This is the lever of a chain wrench, pulled with 250 N about 155 mm from its swivel pin, parallel to the pin's axis. All sizes run from that axis. The 6 mm pin joins it to a tang 10 mm thick and 19 mm wide with a 9.5 mm round end; the head's back wall stands 13.5 mm away. Disc springs on one face of the tang stand 0.5 mm proud until the joint is closed, and need 0.2 mm of free width beside the tang to work in. The handle must swing at least 80° each way and reach no further than 200 mm. A soft cover 1.5 mm thick is moulded over the bar, which the mould has to hold steady. Fingers need 20 mm between the covered bar and the plane of the tang's canister-side face. Annual need: 20,000, for oily and damp use.

A solid bar with a wide end, at this volume, pays for forging dies. I forge it flat in 42CrMo4, parted at half thickness with 10° of draft, then harden and chrome it. The shank is 11 mm wide and 14 mm thick.

A 45° crank shifts the bar by 29 mm and leaves 27 mm for the fingers under the cover. The bar ends 176 mm from the pin. The fork is 26 mm wide, with a 10.2 mm slot cut after forging and cheeks of 7.9 mm. At a cheek's tip the tang presses with 250 × 146 / 17.5 = 2.1 kN, giving about 300 MPa at the slot's floor. The slot's floor, 10 mm behind the pin, meets the tang after 94° of swing. One cheek has a 1 mm bevel at its tip to ride over the proud springs. Two 3 mm holes, in the end and in the underside, take the pins that hold the bar in the cover's mould.

CAD program (CadQuery, mm):

```python
"""Handle."""

from math import radians, tan
import cadquery as cq

FRONT = -7
BACK = 3
SWIVEL_D = 6
HANDLE_L = 176
HANDLE_T = 14
BAR_W = 11
DRAFT = 10
CORNER_R = 3
HANDLE_EDGE = 1.5
FORK_W, FORK_TIP, FORK_BACK, NECK_X, NECK_R, SLOT_X = 26, 8, -13.5, -24.5, 15, -10
CRANK, CRANK_X, CRANK_ANGLE, CRANK_R = 29, -50, 45, 25
STEADY_D, STEADY_L, GATE_X = 3, 3, -100  # two pins hold the bar in the grip's mould, in its end and from below at the gate
TANG_GAP, FORK_LEAD = 0.2, 1  # the fork's bevel rides over the disc springs
SLOT_W = BACK - FRONT + TANG_GAP


def bar_plan():
    """The cranked bar and its fork at the parting line."""
    run = CRANK / tan(radians(CRANK_ANGLE))
    side = BAR_W / 2
    miter = side * tan(radians(CRANK_ANGLE / 2))
    inner, outer = CRANK_R - side, CRANK_R + side
    corners = [  # x, y, corner radius
        (FORK_TIP, -FORK_W / 2, CORNER_R),
        (FORK_TIP, FORK_W / 2, CORNER_R),
        (FORK_BACK, FORK_W / 2, CORNER_R),
        (NECK_X, side, NECK_R),
        (CRANK_X + miter, side, inner),
        (CRANK_X - run + miter, CRANK + side, outer),
        (-HANDLE_L, CRANK + side, CORNER_R),
        (-HANDLE_L, CRANK - side, CORNER_R),
        (CRANK_X - run - miter, CRANK - side, inner),
        (CRANK_X - miter, -side, outer),
        (NECK_X, -side, NECK_R),
        (FORK_BACK, -FORK_W / 2, CORNER_R),
    ]
    points = [(x, y) for x, y, _ in corners]
    plan = cq.Sketch().polygon(points + points[:1])
    for x, y, radius in corners:
        plan = plan.vertices(cq.selectors.NearestToPointSelector((x, y, 0))).fillet(radius).reset()
    return plan


def steady_pins(length):
    end = cq.Workplane("YZ", origin=(STEADY_L - HANDLE_L, CRANK, 0)).circle(STEADY_D / 2).extrude(-length)
    gate = cq.Workplane("XY", origin=(GATE_X, CRANK, STEADY_L - HANDLE_T / 2)).circle(STEADY_D / 2).extrude(-length)
    return end, gate


def handle_forging():
    return (
        cq.Workplane("XY")
        .placeSketch(bar_plan())
        .extrude(HANDLE_T / 2, taper=DRAFT, both=True)
        # The edges round the top and the bottom face.
        .faces("<Z or >Z")
        .edges()
        .fillet(HANDLE_EDGE)
    )


slot = cq.Workplane("XY").box(FORK_W, SLOT_W, HANDLE_T, centered=(False, True, True)).translate((SLOT_X, 0, 0))
lead = (
    cq.Workplane("XY", origin=(FORK_TIP, -SLOT_W / 2, 0))
    .polygon(4, 2 * FORK_LEAD)
    .extrude(HANDLE_T, both=True)
)
swivel = cq.Workplane("XZ").circle(SWIVEL_D / 2).extrude(FORK_W, both=True)

handle = handle_forging().cut(slot).cut(lead).cut(swivel)
for pin in steady_pins(HANDLE_T):
    handle = handle.cut(pin)

result = handle
```
